Lid for a round gas barbecue, 20,000 a year. Datum: centre of the lid's rim; y rear, z up; mm.

- Bowl: rim 460 across, cut in front by a hollow of radius 410 whose deepest point is at y -161. The lid rests on 1 mm pads on this rim.
- Hinge: two bowl lugs, 6.5 thick, at x ±65; pins 6 across, axis y 246, z 0. Opens 100 degrees.
- Food stands up to z 110 in the middle.
- Handle: two M4 screws from inside, along y, at x ±115, z 16. They clamp 10 mm spacers whose lid-side faces are at y -178. The handle fills the hollow.
- Thermometer: case 52 across and 7 high, M8 stud, to lie flush in the front slope.
- Exhaust of a 3.6 kW burner leaves at the rear, away from the user.
- Around 230 °C, with rain.

Dome, chimney, hinge and seats in one piece mean a casting: aluminium A380, die cast with 3.5 mm walls, drilled in a jig and painted against the weather.

The dome is 135 mm high, 131 mm inside, which clears the food. The chimney widens downward, so its core draws out through the rim.

The thermometer sits in a pocket 57 mm across and 8 mm deep, square to the slope. The dome leans about 20 degrees there. The pocket's wall tapers 23 degrees, so even its worst side keeps 3 degrees of draft and needs no slide in the die.

Behind, a hood covers the hinge. Four cheeks, 4.5 mm thick, stand on both sides of the lugs with 1 mm of play, and each pin is held at both ends.

The handle's screws need square faces on a curved, leaning wall. Pads give them, and run down to the rim so that they draw.

CAD program (CadQuery, mm):

```python
"""Lid."""

from math import atan, cos, degrees, hypot, radians, sin, sqrt, tan
import cadquery as cq

BODY_R, DOME_H = 230, 135
DOME_DIP = 3  # the ellipse's centre lies past the rim, for draft
WALL = 3.5
DRAFT = 2
CORE_DRAFT = 3
SEAT_DRAFT = 0.55
CAST_R = 1
SCOOP_Y, SCOOP_R, SCOOP_LEAN, SCOOP_EDGE = -161, 410, 5, 3
CHIMNEY_Y, CHIMNEY_TOP, CHIMNEY_D, CHIMNEY_TAPER, LIP_R = 146, 184, 66, 12, 1.8
FLARE_TOP, FLARE_Y, FLARE_R = 133, 149, 72
NIB_W, NIB_H, NIB_OUT = 3.5, 10, 1.5
GAUGE_Y, POCKET_D, POCKET_DEPTH, POCKET_TAPER = -119, 57, 8, 23
HINGE_Y, HOOD_HALF, HOOD_R, HOOD_SLOPE = 246, 74, 17, 15
CHEEK = 4.5
LUG_T = 6.5
LUG_PLAY = 1
LUG_X = HOOD_HALF - CHEEK - LUG_PLAY - LUG_T / 2
PIN_L = 22
PIN_HOLE = 6.2
HANDLE_Z = 0.5
HANDLE_H = 31
HANDLE_SCREW_X = 115
HANDLE_SCREW_Z = HANDLE_Z + HANDLE_H / 2
HANDLE_SEAT_Y, HANDLE_FACE_Y, HANDLE_SEAT_W, HANDLE_HOLE = -169.5, -178, 10, 5.5  # square seats inside and outside the lid
STUD_D = 8


def slope(angle):
    return tan(radians(angle))


def spoke(r, angle, z=0):
    return cq.Vector(r * cos(radians(angle)), r * sin(radians(angle)), z)


def dome_z(r, inset=0):
    return (DOME_H + DOME_DIP - inset) * sqrt(1 - (r / (BODY_R - inset)) ** 2) - DOME_DIP


GAUGE_TILT = degrees(atan(dome_z(GAUGE_Y + 0.5) - dome_z(GAUGE_Y - 0.5)))
GAUGE = cq.Location(cq.Vector(0, GAUGE_Y, dome_z(GAUGE_Y)), cq.Vector(1, 0, 0), GAUGE_TILT) * cq.Location(cq.Vector(0, 0, -POCKET_DEPTH))


def hole(at, along, d, depth):
    return {"at": cq.Vector(*at), "along": cq.Vector(*along), "d": d, "depth": depth}


LID_HOLES = [
    *[hole((s * HOOD_HALF, HINGE_Y, 0), (-s, 0, 0), PIN_HOLE, PIN_L) for s in (-1, 1)],
    *[hole((s * HANDLE_SCREW_X, HANDLE_SEAT_Y - 12, HANDLE_SCREW_Z), (0, 1, 0), HANDLE_HOLE, 15) for s in (-1, 1)],
    hole(GAUGE.toTuple()[0], (0, sin(radians(GAUGE_TILT)), -cos(radians(GAUGE_TILT))), STUD_D + 0.5, 8)]


def sharp(body, inside=True):
    """The body's sharp inside corners, or else its sharp outside edges."""
    solids = body.solids().vals()
    faces = [(face, face.Edges()) for face in body.faces().vals()]
    found = []
    for edge in body.edges().vals():
        middle = edge.positionAt(0.5)
        n = [face.normalAt(middle).normalized() for face, edges in faces if any(edge.isSame(e) for e in edges)]
        kink = n[0] - n[-1]
        if kink.Length > 0.3 and any(solid.isInside(middle + kink * 0.1) for solid in solids) == inside:
            found.append(edge)
    return found


def boss(at, d, length, draft=DRAFT):
    """A drafted boss with its face at the point; it widens upward."""
    outline = [(0, 0), (d / 2, 0), (d / 2 + length * slope(draft), length), (0, length)]
    return cq.Workplane("XZ").polyline(outline).close().revolve(360, (0, 0, 0), (0, 1, 0)).translate(at)


def drilled(h):
    """What the drill takes out."""
    return cq.Solid.makeCylinder(h["d"] / 2, h["depth"] + 1, h["at"] - h["along"], h["along"])


def wedge(half, crease, draft=DRAFT, reach=60):
    """A slab along y that is thickest at the height crease, and tapers above and below it."""
    thin = half - reach * slope(draft)
    return (
        cq.Workplane("XZ")
        .polyline([(half, crease), (thin, crease + reach), (-thin, crease + reach), (-half, crease), (-thin, crease - reach), (thin, crease - reach)])
        .close()
        .extrude(2 * BODY_R, both=True)
    )


def dome(inset=0):
    """Half of the flattened ball, reaching past the rim."""
    r, top = BODY_R - inset, DOME_H - inset
    arc = cq.Edge.makeThreePointArc(cq.Vector(r, 0, 0), cq.Vector(r * sqrt(0.5), 0, r * sqrt(0.5)), cq.Vector(0, 0, r))
    flatten = cq.Matrix([[1, 0, 0, 0], [0, 1, 0, 0], [0, 0, (top + DOME_DIP) / r, -DOME_DIP]])
    rim, middle, crown = cq.Vector(r, 0, -DOME_DIP), cq.Vector(0, 0, -DOME_DIP), cq.Vector(0, 0, top)
    outline = cq.Wire.assembleEdges([
        arc.transformGeometry(flatten),  # a quarter ellipse
        cq.Edge.makeLine(crown, middle),
        cq.Edge.makeLine(middle, rim)])
    return cq.Workplane("XZ").add(outline).toPending().revolve(360, (0, 0, 0), (0, 1, 0))


def scoop(inset=0):
    """The hollow in the front: a wide cone that leans back from the rim."""
    r = SCOOP_R + inset - 20 * slope(SCOOP_LEAN)
    return boss((0, SCOOP_Y - SCOOP_R, -20), 2 * r, DOME_H + 40, SCOOP_LEAN)


def shell_form(inset=0):
    """The scooped dome that lid and bowl share; inset gives the room inside."""
    form = dome(inset).cut(scoop(inset))
    if not inset:
        form = form.cut(cq.Workplane(origin=(0, 0, -10)).box(3 * BODY_R, 3 * BODY_R, 20))
    return form.edges().filter(lambda e: e.Center().z > 1 and e.Center().y < -1).fillet(SCOOP_EDGE - inset / 2)


def chimney(inset=0):
    """The chimney's cone, with the flare that runs out into the dome."""
    centre = cq.Vector(0, CHIMNEY_Y, 0)

    def on_cone(angle, z):
        return spoke(CHIMNEY_D / 2 - inset + (CHIMNEY_TOP - z) * slope(CHIMNEY_TAPER), angle, z) + centre

    def on_dome(p):
        return cq.Vector(p.x, p.y, dome_z(hypot(p.x, p.y), inset))

    def rail(angle):
        corner = on_cone(angle, FLARE_TOP)
        for _ in range(8):
            corner = on_cone(angle, on_dome(corner).z)
        toe = on_dome(spoke(FLARE_R - inset, angle) + cq.Vector(0, FLARE_Y, 0))
        return cq.Edge.makeBezier([on_cone(angle, FLARE_TOP - inset), corner, toe * 0.996])

    def ring(points):
        return cq.Wire.assembleEdges([cq.Edge.makeSpline(points, periodic=True, parameters=list(range(len(points) + 1)))])

    def skin(rings):
        """The loft's sides, without its end caps, which have no edges but the ring's."""
        return [f for f in cq.Solid.makeLoft(rings, len(rings) == 2).Faces() if len(f.Edges()) > 2]

    angles = range(90, 450, 15)
    rails = [rail(angle) for angle in angles]
    flare = [ring([r.positionAt(k / 8) for r in rails]) for k in range(9)]
    lip = [(0, 0)] if inset else [(1 - sin(radians(a)), 1 - cos(radians(a))) for a in range(0, 91, 18)]  # the mouth's rounded edge
    mouth = [ring([on_cone(angle, CHIMNEY_TOP - LIP_R * down) - spoke(LIP_R * back, angle) for angle in angles]) for back, down in lip]
    root = ring([spoke(FLARE_R / 2, angle, HOOD_R) + centre for angle in angles])
    skins = [f for rings in (mouth, [mouth[-1], flare[0]], flare, [flare[-1], root]) if len(rings) > 1 for f in skin(rings)]
    shell = cq.Shell.makeShell([cq.Face.makeFromWires(mouth[0]), *skins, cq.Face.makeFromWires(root)])
    return cq.Workplane(obj=cq.Solid.makeSolid(shell).fix())


def hood(inset=0):
    """The hinge's hood behind the lid, from the rim up."""
    r, front = HOOD_R - inset, HINGE_Y - 50
    pin = cq.Vector(HINGE_Y, 0, 0)
    crown = pin + spoke(r, 90 - HOOD_SLOPE)
    middle = pin + spoke(r, (90 - HOOD_SLOPE) / 2)
    return (
        cq.Workplane("YZ")
        .moveTo(HINGE_Y + r, 0)
        .lineTo(front, 0)
        .lineTo(front, crown.y + (crown.x - front) * slope(HOOD_SLOPE))
        .lineTo(crown.x, crown.y)
        .threePointArc((middle.x, middle.y), (HINGE_Y + r, 0))
        .close()
        .extrude(HOOD_HALF + 1, both=True)
        .intersect(wedge(HOOD_HALF - inset * CHEEK / WALL, 0))
    )


def pocket(inset=0):
    """The thermometer's pocket, tapered so that it draws upward."""
    floor = POCKET_D - 2 * POCKET_DEPTH * slope(POCKET_TAPER) + 2 * inset * slope(45 - POCKET_TAPER / 2)
    return cq.Workplane(obj=boss((0, 0, -inset), floor, 2 * POCKET_DEPTH, POCKET_TAPER).val().moved(GAUGE))


def cheeks():
    """The four cheeks that carry the hinge pins."""
    inner, lean = LUG_X - LUG_T / 2 - LUG_PLAY, HOOD_R * slope(DRAFT)
    outer = HOOD_HALF - CHEEK
    barrel = (
        cq.Workplane()
        .cylinder(3 * HOOD_HALF, HOOD_R)
        .rotate((0, 0, 0), (0, 1, 0), 90)
        .translate((0, HINGE_Y, 0))
    )
    return (
        cq.Workplane("XZ")
        .polyline([(outer + lean, -HOOD_R), (HOOD_HALF - lean, -HOOD_R), (HOOD_HALF, 0), (outer, 0)])
        .close()
        .polyline([(inner - CHEEK + lean, -HOOD_R), (inner - lean, -HOOD_R), (inner, 0), (inner - CHEEK, 0)])
        .close()
        .extrude(-2 * HINGE_Y)
        .mirror("YZ", union=True)
        .intersect(barrel)
    )


def handle_seat():
    """A pad on the hollow, square to the handle's screw; it runs down to the rim, so that it draws."""
    r = HANDLE_SEAT_W / 2 + 0.2
    foot = r + HANDLE_SCREW_Z * slope(DRAFT)
    end = spoke(r, DRAFT)
    lean = HANDLE_H * slope(SEAT_DRAFT)
    low, high = HANDLE_SCREW_Z - HANDLE_H, HANDLE_SCREW_Z + HANDLE_H
    behind_face = (
        cq.Workplane("YZ")
        .polyline([(HANDLE_FACE_Y - lean, low), (0, low), (0, high), (HANDLE_FACE_Y + lean, high)])
        .close()
        .extrude(HANDLE_SEAT_W, both=True)
    )
    return (
        cq.Workplane("XZ", origin=(0, HANDLE_SEAT_Y, 0))
        .moveTo(-foot, 0)
        .lineTo(foot, 0)
        .lineTo(end.x, HANDLE_SCREW_Z + end.y)
        .threePointArc((0, HANDLE_SCREW_Z + r), (-end.x, HANDLE_SCREW_Z + end.y))
        .close()
        .extrude(15)
        .intersect(behind_face)
    )


def screw_seat(x):
    """The seat for a handle screw inside the lid; it widens upward."""
    def outline(z):
        grow = (z + DOME_DIP) * slope(SEAT_DRAFT)
        back = HANDLE_SEAT_Y + (z - HANDLE_SCREW_Z) * slope(SEAT_DRAFT)
        front = back - 12 - 2 * grow
        wide = HANDLE_SEAT_W / 2 + 7 + grow * slope(60)
        narrow = HANDLE_SEAT_W / 2 + 7 - (12 - grow) / slope(60)
        points = [(x - wide, front), (x + wide, front), (x + narrow, back), (x - narrow, back)]
        return cq.Wire.makePolygon([cq.Vector(px, py, z) for px, py in points], close=True)

    return cq.Workplane(obj=cq.Solid.makeLoft([outline(-DOME_DIP), outline(DOME_H - DOME_DIP)], True))


def lid_outside():
    outside = shell_form().union(chimney()).union(hood()).cut(pocket())
    outside = outside.newObject(sharp(outside)).fillet(CAST_R)
    for x in (-HANDLE_SCREW_X, HANDLE_SCREW_X):  # their roots are drawn sharp
        outside = outside.union(handle_seat().translate((x, 0, 0)))
    return outside


def lid_room():
    room = shell_form(WALL).union(chimney(WALL)).cut(pocket(WALL))
    for x in (-HANDLE_SCREW_X, HANDLE_SCREW_X):  # seats for the handle's screws
        room = room.cut(screw_seat(x))
    edges = [e for e in sharp(room, False) if 0 <= e.positionAt(0.5).z <= DOME_H]
    room = room.newObject(edges).fillet(CAST_R)
    nibs = (  # nibs in the mouth
        cq.Workplane(origin=(0, CHIMNEY_Y, CHIMNEY_TOP))
        .polarArray(CHIMNEY_D / 2 - NIB_OUT, 30, 360, 3)
        .slot2D(2 * WALL, NIB_W)
        .extrude(-NIB_H, taper=DRAFT)
    )
    return room.cut(nibs)


def hood_room():
    room = hood(WALL).cut(boss((0, 0, -1), 2 * BODY_R + 1, 2 * HOOD_R, CORE_DRAFT))
    thin, thick = CHEEK / 2, CHEEK / 2 + 2 * HOOD_R * slope(DRAFT)
    for s in (-1, 1):  # inner cheeks
        x = s * (LUG_X - LUG_T / 2 - LUG_PLAY - CHEEK / 2)
        room = room.cut(
            cq.Workplane("XZ")
            .polyline([(x - thin, 0), (x + thin, 0), (x + thick, 2 * HOOD_R), (x - thick, 2 * HOOD_R)])
            .close()
            .extrude(-2 * HINGE_Y)
        )
    edges = [e for e in sharp(room, False) if 1 <= e.positionAt(0.5).z <= DOME_H]
    return room.newObject(edges).fillet(CAST_R)


lid = lid_outside().cut(lid_room()).cut(hood_room()).union(cheeks())
for h in LID_HOLES:
    lid = lid.cut(cq.Workplane(obj=drilled(h)))

result = lid
```
